The waist of a robot arm is driven by a servo motor through a spur gear pair, and we need the wheel on the motor's shaft, 400 a year. It meshes with a 74-tooth gear of module 1.5 and 20° pressure angle, whose axis is 70.5 mm away. Measured from the motor's flange face, that gear's teeth lie from 10 to 22 mm. The motor shaft is 14 mm in diameter, from a shoulder at 4 mm to its tip at 22, with a 5 mm key and an M6 thread in its end. A reducer's back face lies at 23 mm, and the motor is fitted with the wheel already on, through a 36 mm hole. Torque is 4.8 N m continuous and 12.5 N m at peak, reversing constantly, at up to 4,700 rpm in grease.

The centre distance fixes the tooth count: 2 × 70.5 / 1.5 − 74 = 20. That is enough to avoid undercut at 20°. The tip diameter is 33 mm, so the wheel passes the 36 mm hole.

At peak the teeth carry 12.5 / 0.015 = 830 N, and they reverse all day. I hob them in 16MnCr5 and case-harden them, then grind the bore true.

There is only 1 mm between the shaft's tip and the reducer, so no screw or washer can hold the wheel. The bore is 13.97 mm and is shrunk onto the shaft over the key. The M6 thread lets a stud draw it home without loading the motor's bearings.

The wheel is one plain 17.5 mm width with no hub. It seats on the shaft's shoulder, ends 0.5 mm under the tip, and covers 11.5 of the large gear's 12 mm. Each tooth is thinned by 0.075 mm for running clearance. Between keyway and tooth root about 3.5 mm of steel remains.

The model, in OpenSCAD:

```openscad
// J1 (waist) pinion. z = 0 is its face on the shaft's shoulder, 4 mm from the motor's flange face, and z runs toward the shaft's tip.

$fn = 96;
eps = 0.01;

grip = 0.03;  // on the shaft, in a press fit
key = [5, 2.3];  // DIN 6885: width, depth in the hub
shaft = 14;

// A hobbed spur gear, standing on z = 0.
// Shrunk on warm, over the key, and drawn home by a stud in the shaft's end thread, so that the motor's bearings take no force.
module_size = 1.5;
teeth = 20;
width = 17.5;
bore = shaft - grip;
lead_in = 0.3;
d = module_size * (teeth + 2);
backlash = 0.05 * module_size;

pressure = 20;
pitch = module_size * teeth / 2;
tip = d / 2;
base = pitch * cos(pressure);
root = pitch - 1.25 * module_size;
thickness = module_size * PI / 2 - backlash;
step = 360 / teeth;
arc_steps = 8;

function polar(radius, degrees) = radius * [cos(degrees), sin(degrees)];

function involute(angle) = tan(angle) - angle * PI / 180;

// Half the angle that a tooth spans at radius r.
function half(r) =
    (thickness / (2 * pitch) + involute(pressure) - involute(acos(min(base / r, 1)))) * 180 / PI;

// Points of the arc from a through b to c, without c itself.
function arc(a, b, c) =
    let (
        u = b - a,
        v = c - a,
        uu = u * u,
        vv = v * v,
        centre = a + [v.y * uu - u.y * vv, u.x * vv - v.x * uu] / (2 * cross(u, v)),
        p = a - centre,
        q = c - centre,
        start = atan2(p.y, p.x),
        sweep = atan2(cross(p, q), p * q)
    )
    [for (i = [0 : arc_steps - 1]) centre + polar(norm(p), start + sweep * i / arc_steps)];

// The toothed outline, with a tooth on +x.
// Each flank is drawn as one arc through three points of the true form, which is an involute, radial under the base circle.
// The arc strays about 0.03 mm from it; the hob cuts the true involute.
module tooth_ring() {
    flank = [root, (root + tip) / 2, tip];
    polygon([
        for (k = [0 : teeth - 1])
            let (
                rising = [for (r = flank) polar(r, k * step - half(r))],
                falling = [for (i = [2, 1, 0]) polar(flank[i], k * step + half(flank[i]))]
            )
            each concat(
                arc(rising[0], rising[1], rising[2]),
                arc(rising[2], polar(tip, k * step), falling[0]),
                arc(falling[0], falling[1], falling[2]),
                arc(falling[2], polar(root, (k + 0.5) * step), polar(root, (k + 1) * step - half(root)))
            )
    ]);
}

// The bore, with its lead-in and keyway.
module hub_bore() {
    r = bore / 2;
    rotate_extrude()
        polygon([
            [0, -eps],
            [r + lead_in + eps, -eps],
            [r, lead_in],
            [r, width + eps],
            [0, width + eps]
        ]);
    translate([0, -key[0] / 2, -eps])
        cube([r + key[1], key[0], width + 2 * eps]);
}

difference() {
    linear_extrude(width) tooth_ring();
    hub_bore();
}
```
